This piece closes the motor end of a robot joint's shell and holds shaft bearing, brake and boards; 1,500 a year. Depths run rearward from the step that ends the shell's 68 mm bore, which is 17.5 mm deep: four M2.5 tie screws (radius 31.75 mm, every 90°) reach 7 mm, the step itself has a 2.6 mm dowel hole, 4.5 mm deep forward, at the same radius (135°), a 32 × 4 bearing's rear face lies at 13.8 mm under 85 N of thrust, and a brake 57 mm across, with a 35 mm centring bore and three M2 screws at radius 25.75 mm (45, 165, 285°), sits at 14.5 mm and reacts 1.0 Nm. An encoder hub turns behind, 55.5 mm across from 18 mm, 32.6 mm from 16 mm and 27 mm from 13.8 mm, where it meets the bearing, its board lies at 21.2 mm, held by four M2.5 spacers at radius 30.5 mm (17, 73, 197, 253°), a cap takes M2.5 screws at radius 31.75 mm (0, 90, 180, 280°), and leads pass near the rim at 45, 225 and 315°.

Bearing and shell must share an axis, so the 67.94 mm pilot and the bearing seat are turned in one chucking, from 6061-T6. The brake's room, slots and holes are then milled.

A floor separates the brake in front from the encoder hub behind. It is 3 mm thick over the encoder ring, and this is all the thread that the M2 brake screws get. A central hub, 34.92 mm outside, centres the brake and holds the bearing, whose outer ring stands 0.3 mm proud so that the brake can keep it in its seat through a shim. A 1.7 mm lip behind the bearing takes the rearward thrust.

The outer wall is only 1.5 mm, so the tie screws get bosses with blended roots. A fifth boss at 135° carries a dowel that sets the angle in the shell. Three curved slots, 3.2 mm wide, let the leads through outside the encoder ring.

The model, in OpenSCAD:

```openscad
/*
Rear carrier. Its rear face is at z = 0 and z runs forward; the brief's depths run back from its front face, at z = 21.2.
Angles run anticlockwise, seen from the front. Names with Z_ count from the cap's rear face, 10.8 further back.
*/

$fn = 96;
WALL_FN = 192;  // for the large radii
eps = 0.01;

// broken edge, lead-in chamfer, gap at a face that must not bear
EDGE = 0.2;
LEAD_IN = 0.3;
SEAM = 0.1;
FRONT_CHAMFER = 0.5;
FINE_PLAY = 0.01;
PILOT_PLAY = 0.04;
WIDE_PILOT_PLAY = 0.06;
PRESS = 0.02;
SCREW_D = 2.5;
PITCH = 0.45;
DRILL_POINT = 140;
QUARTERS = [0, 90, 180, 270];
CAP_H = 14.4;
SHELL_H = 44;
Z_SHELL = CAP_H + SEAM;
Z_SPLINE = Z_SHELL + SHELL_H;
TIE_R = 31.75;
MOTOR_BEARING = [25, 32, 4];
REAR_BORE = 68;
REAR_BORE_DEPTH = 17.5;
SHAFT_L = 42.2;
REAR_JOURNAL = 5.9;
BEARING_PROUD = 0.3;
Z_SHAFT = Z_SPLINE - SHAFT_L;
REAR_H = 21.2;
REAR_FLOOR_Z = 6.7;
REAR_WALL_BORE = 65;
REAR_LIP_BORE = 29;
REAR_HUB_D = 35;
// for the motor's encoder hub: diameter, depth
RING_ROOM = [56.5, 3.7];
WEB_ROOM = [33.6, 5.7];
TIE_BOSS_R = 2.75;
BOSS_BLEND = 3.2;
TIE_THREAD = 7.8;
CAP_THREAD = 4.5;
CARRIER_DOWEL = 135;
CARRIER_DOWEL_D = 2.5;
CARRIER_DOWEL_DEPTH = 4.5;
WIRE_SLOTS = [45, 225, 315];
WIRE_SLOT_R = 30.8;
WIRE_SLOT_W = 3.2;
WIRE_SLOT_ARC = 36;
BRAKE_R = 25.75;
BRAKE_SCREWS = [45, 165, 285];
BRAKE_SCREW_D = 2;
Z_REAR = Z_SHELL + REAR_BORE_DEPTH - REAR_H;
Z_REAR_BEARING = Z_SHAFT + REAR_JOURNAL - MOTOR_BEARING[2];
Z_MOTOR_SHIM = Z_SHAFT + REAR_JOURNAL;
REAR_HUB_TOP = Z_MOTOR_SHIM - BEARING_PROUD - Z_REAR;
STANDOFFS = [17, 73, 197, 253];
STANDOFF_R = 30.5;
STANDOFF_D = 2.5;
CAP_SCREWS = [0, 90, 180, 280];  // one screw hole is out of step, so the cap goes on one way only
BEARING_SEAT = MOTOR_BEARING[1] + FINE_PLAY;
REAR_SEAT = Z_REAR_BEARING - Z_REAR;
REAR_R = (REAR_BORE - WIDE_PILOT_PLAY) / 2;

REAR_OUT = [
    [REAR_R - LEAD_IN, 0],
    [REAR_R, LEAD_IN],
    [REAR_R, REAR_H - FRONT_CHAMFER],
    [REAR_R - FRONT_CHAMFER, REAR_H]
];
REAR_IN = [
    [REAR_HUB_D / 2, REAR_H],
    [REAR_HUB_D / 2, REAR_HUB_TOP],
    [BEARING_SEAT / 2 + LEAD_IN, REAR_HUB_TOP],
    [BEARING_SEAT / 2, REAR_HUB_TOP - LEAD_IN],
    [BEARING_SEAT / 2, REAR_SEAT],
    [REAR_LIP_BORE / 2, REAR_SEAT],
    [REAR_LIP_BORE / 2, WEB_ROOM[1]],
    [WEB_ROOM[0] / 2, WEB_ROOM[1]],
    [WEB_ROOM[0] / 2, RING_ROOM[1]],
    [RING_ROOM[0] / 2, RING_ROOM[1]],
    [RING_ROOM[0] / 2, EDGE],
    [RING_ROOM[0] / 2 + EDGE, 0]
];

// The point so far out at that angle.
function polar(radius, angle) = radius * [cos(angle), sin(angle)];

// A blind tapped hole is drilled three pitches deeper than its thread.
function drill_depth(thread) = thread + 3 * PITCH;

module circle_of(radius, angles) {
    for (a = angles)
        rotate([0, 0, a]) translate([radius, 0, 0]) children();
}

// A blind hole with the drill's point, running up from z = 0.
module drilled(d, depth) {
    point = d / 2 / tan(DRILL_POINT / 2);
    rotate_extrude()
        polygon([[0, -eps], [d / 2, -eps], [d / 2, depth], [0, depth + point]]);
}

// A blind tapped hole, running up from z = 0.
module tapped(size, thread) {
    translate([0, 0, -eps]) cylinder(d = size, h = thread + eps);
    drilled(size - PITCH, drill_depth(thread));
}

// A round room with blended screw bosses in its wall.
module bossed_room(d, boss_r, angles) {
    offset(r = BOSS_BLEND) offset(delta = -BOSS_BLEND)
        difference() {
            circle(d = d, $fn = WALL_FN);
            circle_of(TIE_R, angles) circle(boss_r);
        }
}

// The brake's room in the rear carrier, round the bearing hub.
module rear_room() {
    difference() {
        bossed_room(REAR_WALL_BORE, TIE_BOSS_R, concat(QUARTERS, [CARRIER_DOWEL]));
        circle(d = REAR_HUB_D - 2 * PILOT_PLAY, $fn = WALL_FN);
    }
}

module wire_slots() {
    half = WIRE_SLOT_ARC / 2;
    steps = 18;
    for (a = WIRE_SLOTS)
        rotate(a) {
            polygon(concat(
                [for (i = [0:steps]) polar(WIRE_SLOT_R + WIRE_SLOT_W / 2, -half + i * WIRE_SLOT_ARC / steps)],
                [for (i = [0:steps]) polar(WIRE_SLOT_R - WIRE_SLOT_W / 2, half - i * WIRE_SLOT_ARC / steps)]
            ));
            circle_of(WIRE_SLOT_R, [-half, half]) circle(d = WIRE_SLOT_W);
        }
}

difference() {
    rotate_extrude($fn = WALL_FN) polygon(concat(REAR_OUT, REAR_IN));

    translate([0, 0, REAR_FLOOR_Z]) linear_extrude(REAR_H) rear_room();
    translate([0, 0, -eps]) linear_extrude(REAR_FLOOR_Z + 2 * eps) wire_slots();

    circle_of(BRAKE_R, BRAKE_SCREWS)
        translate([0, 0, -eps]) cylinder(d = BRAKE_SCREW_D, h = REAR_H + 2 * eps);
    circle_of(STANDOFF_R, STANDOFFS)
        translate([0, 0, -eps]) cylinder(d = STANDOFF_D, h = REAR_H + 2 * eps);

    translate([0, 0, REAR_H]) mirror([0, 0, 1]) {
        circle_of(TIE_R, QUARTERS) tapped(SCREW_D, TIE_THREAD);
        circle_of(TIE_R, [CARRIER_DOWEL])
            drilled(CARRIER_DOWEL_D - PRESS, CARRIER_DOWEL_DEPTH + 1);
    }
    circle_of(TIE_R, CAP_SCREWS) tapped(SCREW_D, CAP_THREAD);
}
```
